Design the piece that carries an insulated box above the floor of an instrument case. Datum is the top of the case floor. An M6 stud rises from it at each of four points, and its tip stands 17.3 mm above the datum. The box has a floor of 2.66 mm aluminium 5052-H32 sheet with 7.6 mm holes, and its underside must sit 8 mm above the datum at all four points.

Inside the box, a rubber isolator with a 25 mm round foot screws onto each stud and clamps the stack. Box and contents weigh about 23 kg, so each point carries some 56 N, and the clamping must not slacken over years at up to 50 °C. The box's insulation lies inside it, so heat flow through this piece does not matter. The piece drops over the stud before the box goes in. Quantity: 600 a year, four per instrument.

The isolator acts as the nut, so any creep in the stack would loosen it. That rules out plastic. Heat flow is no concern here, so aluminium 6061-T6, turned from bar, will do.

The height is the required 8 mm. The outside is 24 mm, almost the width of the isolator's foot, so the thin box floor is gripped between two nearly equal faces and does not dish. The 6.6 mm bore drops freely over the M6 stud. Allowing for the 7.6 mm hole in the box and the chamfers, about 370 mm² bears on the sheet. The weight adds only 56 N / 370 mm² = 0.15 MPa; the clamping governs. Even a fully tightened M6 stud, at some 7 kN, presses with 7000 N / 370 mm² = 19 MPa, a tenth of the roughly 190 MPa at which the sheet yields. All edges have 0.5 mm chamfers, so no burr holds the box off level and either end can go up.

CAD program (FreeCAD, mm):

```python
"""Box spacer."""

import FreeCAD as App
import Part
from FreeCAD import Vector

UNC_6 = 3.5  # 6-32 UNC
CLEARANCE = {2: 2.4, 2.2: 2.7, 2.5: 2.9, 3: 3.4, UNC_6: 4, 4: 4.5, 5: 5.5, 6: 6.6}
BOX_SPACER_H = 8


def ring(d, hole, height, edge=0.3):
    body = Part.makeCylinder(d / 2, height).cut(Part.makeCylinder(hole / 2, height))
    rims = [e for e in body.Edges if isinstance(e.Curve, Part.Circle)]
    return body.makeChamfer(edge, rims)


result = ring(24, CLEARANCE[6], BOX_SPACER_H, 0.5)
Part.show(result)
```
